This ring joins a toy puppy's turning neck to its back and is seen from all round. We need 100,000 a year.

Datum: centre of the back's flat deck, z up along the neck, angles from the tail.

- Deck at z 0, with screw holes that open to 3.7 mm at its face, at 20 mm radius, at 40°, 120°, 240° and 320°, reached from below.
- Neck: 43.6 mm across from z 6.9 up. Its 20 mm spigot reaches down to z 3.6.
- Friction ring, 30 mm inside and 2 mm thick, lies under the neck's face at z 8.3 and must be squeezed by 15%.
- Retainer under the spigot: 26 mm disc, top at z 3.6, with a lug 5.45 mm wide reaching 22 mm toward the nose. It turns with the neck and must stop at 45° each way.

A child may push down with 60 N, nearly on the axis, or lift the 7 N toy by its head. Indoor use.

The collar has to carry the neck, squeeze the ring and stop the turn. I mould it in ABS, open underneath, so it draws straight along the axis.

Its floor tops out at z 6.6, which leaves 1.7 mm for the 2 mm ring: 15% squeeze. The floor is 3 mm thick because the neck presses on it from above and the retainer pulls from below. Its 20.4 mm hole clears the spigot and leaves the 26 mm retainer 2.8 mm of overlap all round.

Four 4.8 mm bosses over the deck's holes take 2.2 mm tapping screws. The two at 120° and 240° are also the stops. At 45° the lug's centreline passes 20 × sin 15° = 5.2 mm from the boss centre, which is half the boss plus half the lug.

The outside curves from 62.6 mm at the deck to 47.2 mm at the top, 9 mm up. The rim clears the neck by about 0.5 mm.

CAD program (CadQuery, mm):

```python
"""Collar."""

import math
import cadquery as cq

DRAFT = 0.8  # degrees, on posts and pilot holes
SMALL = 2.2  # tapping screws
PILOT = 1.75  # at the mouth
POST = 4.8  # diameter of a screw boss at its free end
SPIGOT = 1.0
COLLAR_R, COLLAR_TOP_R, COLLAR_H, COLLAR_FLOOR = 31.3, 23.6, 9, 6.6
COLLAR_SCREWS = [(20 * math.cos(math.radians(a)), 20 * math.sin(math.radians(a))) for a in (40, 120, 240, 320)]
NECK_R = 22
RETAINER_Z = 3.6


def rods(diameter, length, draft):
    """A round boss or hole at each screw; with draft in degrees it grows along its way."""
    rod = cq.Solid.makeCone(diameter / 2, diameter / 2 + length * math.tan(math.radians(draft)), length)
    return cq.Workplane("XY").pushPoints(COLLAR_SCREWS).eachpoint(lambda loc: rod.moved(loc))


collar = (
    cq.Workplane("XZ")
    .moveTo(COLLAR_R, 0)
    .threePointArc((28.1, 4.9), (COLLAR_TOP_R, COLLAR_H))
    .lineTo(NECK_R + 0.4, COLLAR_H)
    .lineTo(NECK_R + 0.3, COLLAR_FLOOR)
    .lineTo(10.2, COLLAR_FLOOR)
    .lineTo(10.2, RETAINER_Z)
    .lineTo(22.8, RETAINER_Z)
    .lineTo(23.6, 5)
    .lineTo(25.6, 5)
    .lineTo(COLLAR_R - 2, 0)
    .close()
    .revolve(360, (0, 0, 0), (0, 1, 0))
)

result = (
    collar.union(rods(POST, RETAINER_Z + 0.5, DRAFT))
    .cut(rods(PILOT, 4.5 + SPIGOT, -DRAFT))
    .cut(rods(SMALL + 0.2, 0.35, -45))
)
```
